- Shell around the moulded rubber stator of a small adhesive pump; replaced as a wearing part.
- Datum: top face of the outlet piece; up is positive.
- Outlet piece: 8.2 mm bore, floor at −19.
- Pump housing above: 10.1 mm bore up to a shoulder at +7.4, then a pocket for rubber with its roof at +9.
- A ring nut draws the outlet piece toward the housing, and should clamp the shell between them.
- The rubber has a 2 mm lip at each end, squeezed 0.4 mm by floor and roof. Its twisted cavity is 5.4 × 3.4 mm, and it needs at least 0.7 mm of thickness.
- The housing has two opposite keyways, 2.1 mm wide, for 2 × 2 × 6 keys resting on the datum.
- 0.8 N m of stall torque, 20 bar, anaerobic adhesive.
- 150 a year, plus spares.

The shell must hold thin rubber against torque and pressure in very little room. It is turned from 316 stainless, which hardly sets off the cure of anaerobic adhesive.

Between the 8.2 mm bore and the rubber there is space for a 0.6 mm wall: 8.1 mm outside, 6.9 mm inside. The rubber is then 0.75 mm thick at its thinnest. At 20 bar the hoop stress is 2 × 6.9 / 1.2 = 11.5 MPa.

Bonding alone shouldn't carry the torque. Four cross holes of 2.5 mm, each a quarter turn from the last, give eight openings that the rubber fills.

The upper 7.4 mm is a 10 mm head, which is clamped between outlet piece and housing. The shell is 24.8 mm long in all, so a pocket 1.6 mm deep remains for each 2 mm lip, and the squeeze doesn't depend on how hard the nut is tightened.

Two slots in the head take the keys, 0.9 mm deep. At stall they bear about 16 MPa.

The part in CadQuery (millimetres):

```python
"""Stator jacket. z = 0 is its lower end, 17.4 below the datum; up is positive."""

import cadquery as cq

STATOR_FLOOR_S, STATOR_ROOF_S, STATOR_LIP, STATOR_SQUEEZE = 24, 52, 2, 0.4
JACKET_S = STATOR_FLOOR_S + STATOR_LIP - STATOR_SQUEEZE
JACKET_L = STATOR_ROOF_S - STATOR_FLOOR_S - 2 * (STATOR_LIP - STATOR_SQUEEZE)
JACKET_D = 8.1
JACKET_BORE = 6.9
JACKET_HEAD_D = 10
JACKET_HEAD_S = 43
ANCHOR_D, ANCHOR_PITCH, ANCHOR_ROWS = 2.5, 3.5, 4  # cross holes in the jacket, which the bonded rubber fills
KEY_W = 2
KEY_L = 6
KEY_R = 4.1
KEYS = (90, 270)

JACKET_STEP = JACKET_HEAD_S - JACKET_S

jacket = (
    cq.Workplane("XY")
    .circle(JACKET_D / 2)
    .extrude(JACKET_STEP)
    .faces(">Z")
    .workplane()
    .circle(JACKET_HEAD_D / 2)
    .extrude(JACKET_L - JACKET_STEP)
    .faces(">Z")
    .workplane()
    .hole(JACKET_BORE)
)

for k in range(1, ANCHOR_ROWS + 1):
    anchor = (
        cq.Workplane("YZ", origin=(0, 0, k * ANCHOR_PITCH))
        .circle(ANCHOR_D / 2)
        .extrude(JACKET_D, both=True)
    )
    jacket = jacket.cut(anchor.rotate((0, 0, 0), (0, 0, 1), 90 * k))

key = (
    cq.Workplane("YZ", origin=(KEY_R, 0, JACKET_STEP + KEY_L / 2))
    .slot2D(KEY_L + KEY_W, KEY_W, 90)
    .extrude(KEY_W)
)
for a in KEYS:
    jacket = jacket.cut(key.rotate((0, 0, 0), (0, 0, 1), a))

result = jacket
```
